A gloved hand turns this part to fix a centrifuge rotor on its drive, with 4 N m in normal use and up to 10 N m from a strong user. It sits on a steel screw 13 mm across. Counting down from the screw's top end, the screw is knurled for 16 mm, with a groove 3 mm wide and 10 mm across in the middle of the knurl. A fixed housing, 29 mm across, ends 25.2 mm down and must not be touched. The chamber lid leaves 28 mm above the screw's end when the screw is raised. The part is wiped with ethanol and autoclaved at 121 °C; 600 are made a year.

Moulding PP-GF30 straight over the screw needs no fastener, and the plastic bears steam and ethanol. It fills the knurl and the groove. At 10 N m the shear round the knurl is 10,000 / (2π × 6.5² × 13) = 2.9 MPa.

The rim is 55 mm across, so the normal 4 N m takes about 145 N at the fingers. Forty-eight flutes give a wet glove some hold. They run along the mould's pull and widen downward, so they release freely.

A solid knob this size would sink and warp. Two ring-shaped hollows from below leave walls of roughly 2 mm, behind the flutes, to 5 mm. The underside is 22 mm below the screw's end, 3.2 mm clear of the housing, and about 4 mm of plastic covers the steel on top.

The model, in CadQuery:

```python
"""Knob. z = 0 is its underside; the screw's top end is at z = 22.

TIE_TOP and KNOB_Z are heights along the screw, from a point 50 below its top end.
"""

import cadquery as cq

BREAK = 0.5  # the usual chamfer
BODY_D, TIE_TOP, KNURL_L, LOCK_D, LOCK_W = 13, 50, 16, 10, 3
KNOB_Z, KNOB_H, KNOB_R, KNOB_HUB_R, KNOB_HUB_H, KNOB_DISH_R = 28, 26.5, 27.5, 22, 12.5, 16
FLUTES, FLUTE_R, FLUTE_Z = 48, 1.2, 23


def rounded(corners):
    """A face from its corners, (x, y) or (x, y, radius)."""
    points = [corner[:2] for corner in corners]
    face = cq.Sketch().polygon([*points, points[0]])
    for x, y, *radius in corners:
        if radius:
            nearest = cq.selectors.NearestToPointSelector((x, y, 0))
            face = face.reset().vertices(nearest).fillet(radius[0])
    return face.reset()


def make_tie_down_screw():
    """The knurled head and its groove lock it in the knob."""
    groove = (
        cq.Workplane("XY", origin=(0, 0, TIE_TOP - (KNURL_L + LOCK_W) / 2))
        .circle(BODY_D)
        .circle(LOCK_D / 2)
        .extrude(LOCK_W)
    )
    return (
        cq.Workplane("XY", origin=(0, 0, KNOB_Z))
        .circle(BODY_D / 2)
        .extrude(TIE_TOP - KNOB_Z)
        .faces(">Z")
        .chamfer(BREAK)
        .cut(groove)
    )


def make_knob():
    hollow = [(10, 0), (10.5, 22, 2), (17.8, 22, 2), (18.3, 0)]
    hub = [(KNOB_HUB_R - 0.3, 0, 1), (KNOB_HUB_R, KNOB_HUB_H)]
    groove = [(KNOB_HUB_R + 0.2, 21.5, 0.5), (24, 21.5, 0.5), (24.2, KNOB_HUB_H)]
    rim = [(KNOB_R - 0.4, KNOB_HUB_H, 1.5), (KNOB_R, FLUTE_Z), (KNOB_R - 0.1, KNOB_H - 1.5, 1)]
    crown = [(KNOB_DISH_R + 0.3, KNOB_H), (KNOB_DISH_R, KNOB_H - 0.3), (0, KNOB_H - 0.3)]
    knob = (
        cq.Workplane("XZ")
        .placeSketch(rounded([(0, 0), *hollow, *hub, *groove, *rim, *crown]))
        .revolve(360, (0, 0, 0), (0, 1, 0))
    )
    flute = cq.Solid.makeCone(FLUTE_R + 0.4, FLUTE_R, FLUTE_Z)
    flutes = (
        cq.Workplane("XY")
        .polarArray(KNOB_R + 0.2, 0, 360, FLUTES)
        .eachpoint(lambda loc: flute.moved(loc))
    )
    return knob.cut(flutes).cut(make_tie_down_screw().translate((0, 0, -KNOB_Z)))


result = make_knob()
```
